Two rear legs carry the back of a riveting machine, and the mains cord enters through the left one. The same piece should fit both sides. Heights are from its lower end.

- It stands 469.9 mm high between a welded castor plate and the deck.
- Rails 60 mm high are welded to its front and inner faces, flush with its outer faces. A 1.5 mm skin is welded to its outer side.
- A removable rear panel lies on its rear face. The panel has 4.5 mm holes on the leg's centreline at 24, 147, 323 and 446 mm.
- The cord passes sideways through the leg at 101 mm: an M20 × 1.5 cable gland outside, a grommet for a 22 mm hole inside.
- Load: 2.2 kN, with the castor's wheel up to 68 mm off the leg's axis.
- 120 a year, painted after welding.

Square S235 tube, 60 × 60 × 4 mm, is sawn to 469.9 mm. It meets the 60 mm rails flush and leaves a hollow for the cord to cross.

The wall follows from the threads. In 4 mm, the four M4 holes for the rear panel get nearly six turns and the M20 × 1.5 gland between two and three, so neither needs a nut inside a closed tube. Strength then takes care of itself: 2.2 kN at 68 mm bends the leg by 150 N·m, and even at the cord's holes the stress is only about 20 N/mm².

The panel's holes lie symmetrically about mid-height on the rear face. The gland's thread is in the left wall and the 22 mm grommet hole opposite it. Both legs are drilled alike, so there is one drawing and one jig; on the right leg the two cord holes stay unused.

The part in FreeCAD (millimetres):

```python
"""Rear leg. z = 0 is its mid-height, 234.95 above its lower end; DECK_Z, BASE_Z, BASE_TOP and GLAND_Z are heights above the floor."""

import FreeCAD as App
import Part
from FreeCAD import Vector

DECK_Z = 575
DECK_T = 18.1
BASE_Z, BASE_TOP = 87, DECK_Z - DECK_T
BASE_H, BASE_MID = BASE_TOP - BASE_Z, (BASE_TOP + BASE_Z) / 2
TUBE, TUBE_WALL, TUBE_R = 60, 4, 6
LEG_SCREWS = (-211, -88, 88, 211)  # from the middle of the leg
GLAND_Z = 188
MAINS_GROMMET = (22, 13, TUBE_WALL, 25)
REAR = Vector(0, 1, 0)
LEFT = Vector(-1, 0, 0)
RIGHT = Vector(1, 0, 0)


def drill(shape, points, way, d, depth):
    """Holes in a face that looks along way."""
    return shape.cut([Part.makeCylinder(d / 2, depth, Vector(*p), -way) for p in points])


def rounded_bar(size, r, length):
    """A square bar with rounded long edges, centred on the origin."""
    bar = Part.makeBox(size, size, length, Vector(-size / 2, -size / 2, -length / 2))
    return bar.makeFillet(r, [e for e in bar.Edges if e.BoundBox.ZLength > length / 2])


def tube(length):
    outer = rounded_bar(TUBE, TUBE_R, length)
    inner = rounded_bar(TUBE - 2 * TUBE_WALL, TUBE_R - TUBE_WALL, length)
    return outer.cut(inner)


def make_rear_leg():
    leg = tube(BASE_H)
    leg = drill(leg, [(0, TUBE / 2, z) for z in LEG_SCREWS], REAR, 4, TUBE_WALL)
    leg = drill(leg, [(-TUBE / 2, 0, GLAND_Z - BASE_MID)], LEFT, 20, TUBE_WALL)  # M20 x 1.5 for the gland
    leg = drill(leg, [(TUBE / 2, 0, GLAND_Z - BASE_MID)], RIGHT, MAINS_GROMMET[0], TUBE_WALL)
    return leg


result = make_rear_leg()
Part.show(result)
```
